- Three of these, side by side, form the floor of a square wooden tray. A tabletop charcoal grill stands on it.
- The boards are glued edge to edge. Only the middle one is glued to the frame, at its two ends.
- Datum: the tray's centre. The frame's inner faces are 98.5 mm out on all four sides. Each has a groove 5 mm deep and 7.6 mm high, so opposite groove bottoms are 207 mm apart.
- The grill rests on a flat ring between radius 72 and 89 mm.
- Load: 70 N in all with water, charcoal and food. Assume one board may take the whole of it.
- Environment: up to 100 °C from above, spilt water and fat, washing, and dry storage between uses.
- The frame must not be forced apart when the floor gets wet.
- 60,000 a year.

Wood moves across its grain and hardly at all along it, and that sets the two sizes. The board is quarter-sawn cedar, planed to 7 mm and sawn to 206 × 67 mm with the grain along its length.

Lengthwise it needs only 0.5 mm at each end in the grooves. Across the grain, three boards make 201 mm in a space of 207 mm, which leaves 6 mm, or 3.0%, for swelling. The outer edges still reach 2 mm into the grooves, so the floor can also shrink without dropping out.

The 6 mm is enough only if the boards are quarter-sawn. From 10% moisture to soaked, western red cedar swells about 3.3% across a flat-sawn board. That is 6.6 mm over the floor, 0.6 mm too much, and it would force the frame apart. Across a quarter-sawn board with upright rings it swells about 1.6%, or 3.2 mm. The trade also passes rings that lean to 45° as quarter-sawn. Those boards swell about 2.5%, or 5 mm, which still fits with 1 mm to spare. The wood is therefore ordered quarter-sawn, with the growth rings at 45° or more to the 67 mm face.

Boards narrow enough for flat-sawn wood, 66.6 mm, would reach only 1.4 mm into the grooves. Dried right out by the heat, they would shrink 1.7 mm a side and slip out of them.

With all 70 N at mid-span, the bending stress is 70 × 197 / 4 / 547 = 6 MPa, low for cedar. The 7 mm thickness has 0.6 mm of play in the groove, so it slides in by hand. The board is left bare so that glue will hold on its edges.

CAD program (CadQuery, mm):

```python
"""Floor board."""

import cadquery as cq

BOARD_W = 67  # quarter-sawn: growth rings at 45 degrees or more to this face
BOARD_L = 206
BOARD_T = 7

result = cq.Workplane("XY").box(BOARD_L, BOARD_W, BOARD_T)
```
